A mobile robot's drive wheel hangs on a sprung arm that swings a few degrees about a fixed pin. This part is the arm's pivot barrel.

- Two lugs hold the 12 mm pin; their inner faces are 75 mm apart.
- Two bronze bushes, 12 x 16 x 15 mm, are pressed in, one from each end. Their flanges are 22 mm across and 2 mm thick, and run beside the lugs.
- Two 8 mm steel plates are welded to the barrel's outside and will be cut to its diameter. Measured from the barrel's inner end, they lie at 2 to 10 and 56 to 64 mm.
- The pin loads either end of the barrel with up to 850 N across its axis.
- A flat chassis plate lies 14 mm below the pin's axis.
- Dry indoor use; 200 a year.

The lugs and bush flanges settle the length: 75 less two flanges of 2 leaves 71, so the barrel is 70 long and has 0.5 mm of play at each end.

It is turned from S235, which welds to the plates without preheating. The outside is 26 mm. That leaves a 5 mm wall round the 16 mm bore for the weld, supports the whole 22 mm flange, and clears the chassis plate by 1 mm.

Welding pulls the bore out of round, so it is reamed for the bushes afterwards, in one pass from end to end to keep both in line. Turned to its finished 16 mm, the bore would leave the reamer nothing to cut, so it is turned to 15.7 mm before welding, which leaves 0.3 mm on the diameter. Load is no problem: 850 N on one bush of 12 x 15 is 4.7 N/mm². Chamfers at the bore are turned to 0.65 mm, of which reaming leaves 0.5 mm to start the bushes, and 0.5 mm on the outside takes off the sharp edge.

The part in FreeCAD (millimetres):

```python
"""Rocker hub."""

import FreeCAD as App
import Part
from FreeCAD import Vector

BUSH_D = 16
REAMING = 0.3  # left on the bore's diameter, and reamed out after welding
ROCKER_HUB_D = 26
ROCKER_HUB_Y = (130, 200)


def turned(profile):
    points = [Vector(x, 0, z) for x, z in profile]
    section = Part.Face(Part.makePolygon(points + points[:1]))
    return section.revolve(Vector(0, 0, 0), Vector(0, 0, 1), 360)


length, r, bore = ROCKER_HUB_Y[1] - ROCKER_HUB_Y[0], ROCKER_HUB_D / 2, (BUSH_D - REAMING) / 2
lead = 0.5 + REAMING / 2  # the bore's chamfer, 0.5 once reamed

result = turned([(bore, lead), (bore + lead, 0), (r - 0.5, 0), (r, 0.5), (r, length - 0.5), (r - 0.5, length), (bore + lead, length), (bore, length - lead)])
Part.show(result)
```
